- Job: closes the top of a robot's electronics tub, between the payload frame above and the suspension towers below.
- Datum: robot's centre, x across, y along (front negative), z up from the deck's underside.
- Frame and towers clamp it with M6 screws at x ±100, y ±346 and ±394. They pass 60 kg of payload, with 3 g jolts.
- End walls: M5 at (±90, ±232.5). Nose panels: M5 at (±50, ±488).
- A shell drops over it: inner end faces at y ±503, 45° corners from (172, 502) to (216.6, 457.6), eaves at x ±218, 22 above the datum. Close the sides up to the eaves.
- A battery 194 wide, y −220 to −44, lifts out through it; hands must reach back to y +200.
- Two M12 cable glands at (±62, −282).
- Steered tyres swing past the lower side edges: no metal outside a 10 mm corner radius.
- Outdoors; 200 a year.

The payload goes straight down through the clamped spots, from frame to tower, so the deck needs little bending strength of its own. I take 3 mm 5052-H32, which folds without cracking, laser-cut and powder coated.

Both long sides turn up 21.7 mm, which closes them under the eaves and stiffens the sheet. That fold gets an inside radius of 9 mm, so the outside is 12 and stays within the tyres' 10 mm corner. Beyond the folds the flat part narrows to x ±205, so each bend ends free and the corners follow the shell. That alone leaves a triangular hole at each of the four corners, between flat part, fold and shell, with legs of about 12 mm, where the tyres' spray would get in. So I close each with a closed-cell foam wedge with 13 mm legs, 12 mm high, glued to the deck's edges before the shell goes on. The shell squeezes it by 0.8 mm, and it sits flush with the deck's underside, clear of the tyres; metal there would stand outside the tyres' corner.

One opening, 256 × 439 mm with 8 mm corners, serves battery and hands. It clears the battery by 4 mm in front and 31 mm on each side. Screw holes are 6.6 and 5.5 mm, so frame, walls and noses can find their places; the gland holes are 12.2 mm.

The part in FreeCAD (millimetres):

```python
"""Deck, drawn where it sits in the robot: z counts from the ground, so the deck's underside is at z = 308.5."""

import math
import FreeCAD as App
import Part
from FreeCAD import Vector

WHEELBASE = 740
AXLE_Y = WHEELBASE / 2
SKIN = 2                                         # body panels, and their inside bend radius
WALL_Y = 245
WALL_TOP_X = 90
CABLE_HOLE = 12.2
CABLE_HOLE_AT = (62, -282)
TOP_Z, CREASE_Z = 365, 332
SHELL_Y, TOP_X, SHELL_X = 505, 172, 218
FACET = SHELL_X - TOP_X
TUBE_H = 50
RIVET_NUT_FLANGE = 1.5
DECK_T = 3
FRAME_TOP = TOP_Z - SKIN - RIVET_NUT_FLANGE
DECK_TOP = FRAME_TOP - TUBE_H
DECK_Z = DECK_TOP - DECK_T
DECK_R = 9                                       # inside radius of the deck's edges, which the steered tyres swing under
DECK_OPENING = (128, -224, 215)                  # half width, front, rear
NOSE_SCREW_X = 50
NOSE_TOP_SCREW_Y = 488
FRAME_SCREW = (100, 24)
CLEAR = {3: 3.4, 4: 4.5, 5: 5.5, 6: 6.6, 8: 9}
Z = Vector(0, 0, 1)


def both_sides(corners, axis=0):
    """Corners of one half, and the same mirrored in coordinate `axis`."""
    return [*corners, *(tuple(-v if k == axis else v for k, v in enumerate(c)) for c in reversed(corners))]


def holes(d, places):
    return [Part.makeCylinder(d / 2, DECK_T + 2, Vector(x, y, DECK_Z - 1), Z) for x, y in places]


def shifted(corners, x, y):
    return [(c[0] + x, c[1] + y, *c[2:]) for c in corners]


def at_both_ends(places):
    return [*places, *((-x, -y) for x, y in places)]


WALL_SCREW_IN = 12.5
WALL_TOP_SCREWS = [(sx * WALL_TOP_X, WALL_SCREW_IN - WALL_Y) for sx in (1, -1)]
NOSE_TOP_SCREWS = [(sx * NOSE_SCREW_X, -NOSE_TOP_SCREW_Y) for sx in (1, -1)]
FRAME_SCREWS = [(sx * FRAME_SCREW[0], sy * FRAME_SCREW[1]) for sx in (1, -1) for sy in (1, -1)]


def deck_base(end_y, side_y, relief_x, bend_x):
    """The flat part of the deck, out to where its sides start to bend."""
    quarter = [(TOP_X - 1, -end_y), (relief_x, relief_x - TOP_X + 1 - end_y), (relief_x, -side_y), (bend_x, -side_y)]
    points = [Vector(x, y, DECK_Z) for x, y in both_sides(both_sides(quarter, 1))]
    base = Part.Face(Part.makePolygon(points + points[:1])).extrude(Z * DECK_T)

    half_x, y0, y1 = DECK_OPENING
    window = Part.makeBox(2 * half_x, y1 - y0, DECK_T + 2, Vector(-half_x, y0, DECK_Z - 1))
    upright = [e for e in window.Edges if e.BoundBox.ZLength > DECK_T]
    cuts = [window.makeFillet(8, upright)]
    cuts += holes(CLEAR[6], at_both_ends(shifted(FRAME_SCREWS, 0, -AXLE_Y)))
    cuts += holes(CLEAR[5], at_both_ends(NOSE_TOP_SCREWS + WALL_TOP_SCREWS))
    cuts += holes(CABLE_HOLE, both_sides([CABLE_HOLE_AT]))
    return base.cut(cuts)


def deck_side(side_y, bend_x):
    """The bend and upright flange at +x."""
    bend_z, top_z = DECK_TOP + DECK_R, CREASE_Z - 1.8

    def at(x, z):
        return Vector(x, -side_y, z)

    def on_bend(radius):
        return at(bend_x + radius * math.sin(math.pi / 4), bend_z - radius * math.cos(math.pi / 4))

    inside_x = SHELL_X - DECK_T
    profile = Part.Wire([
        Part.Arc(at(bend_x, DECK_Z), on_bend(DECK_R + DECK_T), at(SHELL_X, bend_z)).toShape(),
        Part.LineSegment(at(SHELL_X, bend_z), at(SHELL_X, top_z)).toShape(),
        Part.LineSegment(at(SHELL_X, top_z), at(inside_x, top_z)).toShape(),
        Part.LineSegment(at(inside_x, top_z), at(inside_x, bend_z)).toShape(),
        Part.Arc(at(inside_x, bend_z), on_bend(DECK_R), at(bend_x, DECK_TOP)).toShape(),
        Part.LineSegment(at(bend_x, DECK_TOP), at(bend_x, DECK_Z)).toShape(),
    ])
    return Part.Face(profile).extrude(Vector(0, 2 * side_y, 0))


end_y, side_y, relief_x = SHELL_Y - SKIN - 0.5, SHELL_Y - FACET - 1.7, SHELL_X - DECK_R - DECK_T - 1
bend_x = SHELL_X - DECK_R - DECK_T

# the sides turn up under the shell's eaves; glued foam wedges, not drawn, fill the corners past their ends
side = deck_side(side_y, bend_x)
other_side = side.mirror(Vector(0, 0, 0), Vector(1, 0, 0))
deck = deck_base(end_y, side_y, relief_x, bend_x).multiFuse([side, other_side]).removeSplitter()

result = deck
Part.show(result)
```
